- A floor inside a gear carrier's hub. A loose 4 kg sun gear stands on it, axis vertical, and must not drop into the spline below.
- Datum: the floor of an iron counterbore, 112 H7, open upward, with a wall 6.5 mm high and a 1 mm corner radius.
- Above: the sun's flat end, 94 mm across the tooth roots and 112 mm over the tips, turning at up to 263 rpm against the carrier. Planet gears sweep over the counterbore's edge at 10.8 mm and must not be touched.
- Below: an 82.55 mm bore with 27 spline gaps reaching out to 91.4 mm. The output shaft ends 1 mm under the datum, but its centre boss, 48 mm across, rises 3 mm above it.
- As the shaft enters, air must leave the spline; later, oil must get in.
- It must neither turn nor lift.
- 3,000 a year, in gear oil.

The sun's end rubs on this plate, so it is 16MnCr5, turned from bar, drilled, carburised, ground on the faces and rim, and blackened.

It is 10 mm thick, which leaves 0.8 mm to the planets. The rim is 0.08 mm over the counterbore, a press fit of H7/s6. Its grip, about 7 kN at the loosest, is an estimate still to be tested. Edge chamfers of 1 mm clear the corner radius, so the plate seats on the floor.

The underside has a dish 5 mm deep, 68 mm across at the mouth and 52 mm at its floor. It clears the boss by 2 mm.

Two 5 mm vents sit at 46 mm radius. There they reach inward over the spline gaps and outward past the sun's root circle. With 27 gaps, two opposite holes never both land on solid teeth, so at least one always opens into the spline.

CAD program (OpenSCAD, mm):

```openscad
// Thrust plate, drawn upside down: the sun rubs on z = 0, and the dished underside, at z = 10, seats on the counterbore's floor.

$fn = 96;

EDGE = 1;
RECESS_R = 56;
PLATE_D = 2 * RECESS_R + 0.08;
PLATE_T = 10;
DISH_D = 68;
DISH_FLOOR_D = 52;
DISH_DEPTH = 5;
VENTS = 2; // let air out of the spline and oil into it
VENT_D = 5;
VENT_R = 46;
HOLE_CHAMFER = 0.6; // on drilled holes that are hardened

eps = 0.01;

module plate() {
    rotate_extrude($fn = 360)
        polygon([
            [0, 0],
            [PLATE_D / 2 - EDGE, 0],
            [PLATE_D / 2, EDGE],
            [PLATE_D / 2, PLATE_T - EDGE],
            [PLATE_D / 2 - EDGE, PLATE_T],
            [DISH_D / 2, PLATE_T],
            [DISH_FLOOR_D / 2, PLATE_T - DISH_DEPTH],
            [0, PLATE_T - DISH_DEPTH],
        ]);
}

module vent() {
    translate([0, 0, -eps]) {
        cylinder(h = PLATE_T + 2 * eps, d = VENT_D);
        cylinder(h = HOLE_CHAMFER + eps, r1 = VENT_D / 2 + HOLE_CHAMFER + eps, r2 = VENT_D / 2);
    }
}

difference() {
    plate();
    for (i = [0 : VENTS - 1])
        rotate([0, 0, i * 360 / VENTS])
            translate([VENT_R, 0, 0])
                vent();
}
```
